A bought binocular head has to be mounted on the front of a mask aligner's microscope, together with the lens that feeds it. The mount hangs from the underside of the microscope's 8 mm roof plate.

Heights count down from the roof's underside, depths back from the head's flat rear face.

- The roof's front edge lies at depth 1.5 mm. Its two holes for M3 screws from above lie at ±14 mm from the centre line, at depth 6 mm.
- Head: four M4 threads in its rear face, at ±24 mm from the centre line, 8 and 26 mm down. Its 16 mm light opening is centred 11 mm down.
- Lens: 15 mm in diameter, 3 mm thick at the rim, on the same axis. Its rear rim lies at depth 5.5 mm, and it needs 13 mm clear.
- Room: an opening in the front cover, 67 mm wide, 35.5 mm down, with 6 mm corner radii. A prism cube begins at depth 24.5 mm.
- Load: the 0.9 kg head, and 20 N from a user leaning on the eyepieces 141 mm in front, 3.4 N m together.
- Little stray light.
- 30 a year.

The part joins head, lens and roof, so that the lens is centred on the head by one piece. It is a plate 65 x 34.5 x 10 mm, milled from aluminium 6061-T6 and anodised black against stray light. Width and 6 mm lower corners leave 1 mm in the cover's opening.

The lens goes in from the front, into a 15.1 mm bore 5.5 mm deep. Behind it a 13 mm bore leaves a 1 mm ledge that sets the lens's depth. The lens is glued in, as the head's 16 mm opening would let it slip out forwards.

Four 4.5 mm holes take M4 screws from behind into the head. They can't be reached once the microscope is closed, so head and seat are joined first and then hung from the roof.

Two M3 threads in the top edge, 10 mm deep, hold the plate to the roof. A user leaning on the eyepieces tips it about its rear top edge, 4 mm behind the screws: (3.4 + 29 x 0.01)/0.004/2 = 461 N each, or 461/5 = 92 MPa in an M3 screw.

The part in OpenSCAD (millimetres):

```openscad
// Head seat. The origin lies in its front face, on the centre line, 6 mm below the roof's underside; y points back and z up.
// BODY_FRONT, BODY_TOP, HEAD_Z and the y of SEAT_SCREWS are places in the whole microscope.

$fn = 96;
eps = 0.01;

SHEET = 1.5;
CLEAR_4 = 4.5;  // ISO 273 medium

BODY_FRONT = -30.5;
BODY_TOP = 521;
BODY_T = 8;
HEAD_Z = 507;
HEAD_SCREWS = [for (x = [-24, 24], z = [-20, -2]) [x, 0, z]];
SEAT_SCREWS = [for (x = [-14, 14]) [x, -26, 0]];
HEAD_SEAT_W = 65;
HEAD_SEAT_T = 10;
HEAD_SEAT_BOTTOM = -28.5;
HEAD_SEAT_R = 6;
HEAD_BEAM_Z = -5;
HEAD_LENS_D = 15;
HEAD_LENS_IN = 5.5;

top = BODY_TOP - BODY_T - HEAD_Z;

// Holes into the front face, towards +y.
module drill_front(d, depth, points) {
    for (p = points)
        translate(p - [0, eps, 0])
            rotate([-90, 0, 0])
                cylinder(d = d, h = depth + eps);
}

// Holes into the top face, downwards.
module drill_top(d, depth, points) {
    for (p = points)
        translate(p - [0, 0, depth])
            cylinder(d = d, h = depth + eps);
}

// Plate outline, with the two lower corners rounded.
module outline() {
    hull() {
        for (side = [-1, 1])
            translate([side * (HEAD_SEAT_W / 2 - HEAD_SEAT_R), HEAD_SEAT_BOTTOM + HEAD_SEAT_R])
                circle(r = HEAD_SEAT_R);
        translate([-HEAD_SEAT_W / 2, top - 1])
            square([HEAD_SEAT_W, 1]);
    }
}

module seat() {
    difference() {
        translate([0, HEAD_SEAT_T, 0])
            rotate([90, 0, 0])
                linear_extrude(height = HEAD_SEAT_T)
                    outline();
        drill_front(HEAD_LENS_D - 2, HEAD_SEAT_T + eps, [[0, 0, HEAD_BEAM_Z]]);
        drill_front(HEAD_LENS_D + 0.1, HEAD_LENS_IN, [[0, 0, HEAD_BEAM_Z]]);
        drill_front(CLEAR_4, HEAD_SEAT_T + eps, HEAD_SCREWS);
        drill_top(3, 10, [for (p = SEAT_SCREWS) p + [0, SHEET - BODY_FRONT, top]]);
    }
}

seat();
```
